In a small gripper, this piston moves 3 mm in a 13 mm bore at up to 8 bar, drives a yoke outside the cylinder, and swings a lever from below. Measured from the bore's middle toward the yoke, in the rearmost position: the plain bore runs from -20.3 to 20.3 mm, with a window in its floor from 0.5 to 11 mm that no seal may cross; the yoke seats on a 6 mm rod at 30.3 mm, by an M3 screw, after a 6 mm bearing. The lever turns at 5.75 mm, 3.75 mm below the axis, on a 2.9 mm radius hub; its upper end is a fork with a 5 mm gap and 3.98 mm round heads, now at 4.25 mm. The yoke's pull, up to 106 N, acts 13.5 mm below the axis, and its opening stop pushes back with up to 84 N, 19 mm below the axis; 500 are needed a year.

I turn piston and rod as one piece from stainless 420, which resists rust and can be hardened where the lever rubs.

The seals must stay either side of the window, so there are two 9 mm heads on a 41 mm piston, each with grooves for a lip seal and a guide ring. The steel is 12.7 mm in diameter, 0.15 mm clear of the bore, and only the seals and rings touch.

Between the heads, a flat 0.5 mm below the axis clears the lever's hub by 0.35 mm. Two 4 mm wide seats take the fork's heads and leave a web 3.6 mm wide and 6.5 mm high. If the web took the yoke's whole moment, the pull would load it most, as it acts 13.5 + 2.75 = 16.25 mm below the web's middle: 106 × 16.25 / 25.3 = 68 MPa in bending and 106 / 23.4 = 5 MPa in compression, 73 MPa together. The opening stop would give 84 × 19 / 25.3 = 63 MPa. The seats are induction-hardened and their flanks ground.

The flat must face the window, so the closed end has a driver slot that holds the piston upright while the yoke's screw is tightened.

CAD program (OpenSCAD, mm):

```openscad
/* Piston. Its closed end is z = 0, 22 mm behind the bore's middle in the rearmost position, and z points toward the yoke. */

$fn = 96;
eps = 0.01;

PITCH = 0.5; // M3
DRILL_POINT = 140;
EDGE = 0.4;
MOUTH = 0.2;
PLAY = 0.04;
STROKE = 3;
BODY_L = 55;
END = BODY_L / 2;
BORE = 13;
// the piston's seals are pneumatic lip seals, in grooves P10 to JIS B 2401
LIP_GLAND = 1.5;
LIP_GROOVE_W = 2.5;
PISTON_GROOVE_D = BORE - 2 * LIP_GLAND;
COVER_T = 2;
JAW_GAP = 6.5;
JAW_X = JAW_GAP / 2;
LEVER_SEAT = 4; // H6 between the flanks, in piston and jaw alike; the heads are h6
POCKET_X = 4;
PIVOT_X = JAW_X + POCKET_X - STROKE / 2;
PISTON_L = 41;
PISTON_D = BORE - 0.3;
HEAD_L = 9;
WAIST_D = BORE - 1;
GROOVE_EDGE = 0.15;
PISTON_X = -(PISTON_L + STROKE) / 2;
PISTON_SEALS = [3.25, PISTON_L - 3.25];
PISTON_RINGS = [6.75, PISTON_L - 6.75];
SEAT_AT = PIVOT_X - STROKE / 2 - PISTON_X;
// the upright web between the lever's two seats carries the yoke's moment
WEB_W = 3.6;
WEB_R = 0.5;
FLAT_L = 11;
FLAT_BELOW = 0.5;
FLAT_R = 1;
SLOT_W = 1.5;
SLOT_L = 8;
SLOT_DEPTH = 1.2;
YOKE_GAP = 0.2;
YOKE_X = END + YOKE_GAP;
ROD_HOLE = 6;
ROD_PILOT = 0.6;
ROD_LEAD = 0.4;
ROD_EDGE = 0.25;
ROD_ROOT = 0.5;
ROD_THREAD = 6.8;
ROD_D = ROD_HOLE - PLAY;
ROD_END = YOKE_X + COVER_T + ROD_PILOT - PISTON_X;

// Length of a drill's point.
function point_of(d) = d / 2 / tan(DRILL_POINT / 2);

// A rectangle with rounded corners, from the origin.
module rounded(size, r) {
    offset(r = r) offset(delta = -r) square(size);
}

// A blind metric thread, from z = 0 downward, with a chamfered mouth and the tap drill's hole below it.
module tapped(m, depth) {
    core = m - PITCH;
    core_depth = depth + 2 * PITCH;
    rotate_extrude()
        polygon([
            [0, eps], [m / 2 + MOUTH, eps], [m / 2 + MOUTH, 0],
            [m / 2, -MOUTH], [m / 2, -depth],
            [core / 2, -depth], [core / 2, -core_depth],
            [0, -core_depth - point_of(core)]
        ]);
}

// The room of a groove round z, centred on z = 0.
module ring_groove(outer, inner, width) {
    difference() {
        cylinder(d = outer, h = width, center = true);
        cylinder(d = inner, h = width + 2 * eps, center = true);
    }
}

// The room of a seal's or guide ring's groove with its edges broken, centred on z = 0.
module piston_groove() {
    top = PISTON_D / 2;
    half = LIP_GROOVE_W / 2;
    rotate_extrude()
        polygon([
            [PISTON_GROOVE_D / 2, -half],
            [top - GROOVE_EDGE, -half],
            [top + GROOVE_EDGE, -half - 2 * GROOVE_EDGE],
            [top + GROOVE_EDGE, half + 2 * GROOVE_EDGE],
            [top - GROOVE_EDGE, half],
            [PISTON_GROOVE_D / 2, half]
        ]);
}

// The room that chamfers both edges of a lever seat; the web's face is z = 0, and the flat lies FLAT_R toward -x.
module seat_mouth() {
    side = (LEVER_SEAT / 2 + EDGE + FLAT_R) * sqrt(2);
    intersection_for (a = [45, 135])
        rotate([0, 0, a])
            rotate([90, 0, 0])
                linear_extrude(2 * side, center = true)
                    translate([-side / 2, 0])
                        rounded([side, BORE / 2], WEB_R);
}

// The piston and its rod in one piece, with a round root and a lead-in for the rod's seal
module blank() {
    rotate_extrude()
        polygon(concat(
            [
                [0, 0], [PISTON_D / 2 - EDGE, 0], [PISTON_D / 2, EDGE],
                [PISTON_D / 2, PISTON_L - EDGE], [PISTON_D / 2 - EDGE, PISTON_L]
            ],
            [for (a = [270 : -7.5 : 180])
                [ROD_D / 2 + ROD_ROOT + ROD_ROOT * cos(a), PISTON_L + ROD_ROOT + ROD_ROOT * sin(a)]],
            [
                [ROD_D / 2, ROD_END - ROD_LEAD],
                [ROD_D / 2 - ROD_EDGE, ROD_END], [0, ROD_END]
            ]
        ));
}

// Two heads, each with a seal and a guide ring, and a vented waist between them; +x is its underside
difference() {
    blank();

    for (z = concat(PISTON_SEALS, PISTON_RINGS))
        translate([0, 0, z]) piston_groove();
    translate([0, 0, PISTON_L / 2])
        ring_groove(BORE, WAIST_D, PISTON_L - 2 * HEAD_L);

    // The yoke screw's thread
    translate([0, 0, ROD_END]) tapped(3, ROD_THREAD);

    // A flat that lies over the lever's hub, which clocks the piston
    translate([FLAT_BELOW, 0, SEAT_AT - FLAT_L / 2])
        rotate([90, 0, 0])
            linear_extrude(BORE, center = true)
                rounded([BORE, FLAT_L], FLAT_R);

    for (s = [0, 1]) mirror([0, s, 0]) {
        // A seat each side of the web, for the lever's upper fork
        translate([0, WEB_W / 2, SEAT_AT - LEVER_SEAT / 2])
            rotate([90, 0, 90])
                linear_extrude(BORE, center = true)
                    rounded([BORE, LEVER_SEAT], WEB_R);

        // The seats' chamfered mouths lead the lever in and clear its waist
        translate([FLAT_BELOW + FLAT_R, WEB_W / 2, SEAT_AT])
            rotate([-90, 0, 0])
                seat_mouth();
    }

    // Slot by which a driver holds it upright while the yoke screw is tightened
    translate([0, 0, -eps])
        linear_extrude(SLOT_DEPTH + eps)
            hull()
                for (s = [1, -1])
                    translate([s * (SLOT_L - SLOT_W) / 2, 0]) circle(d = SLOT_W);
}
```
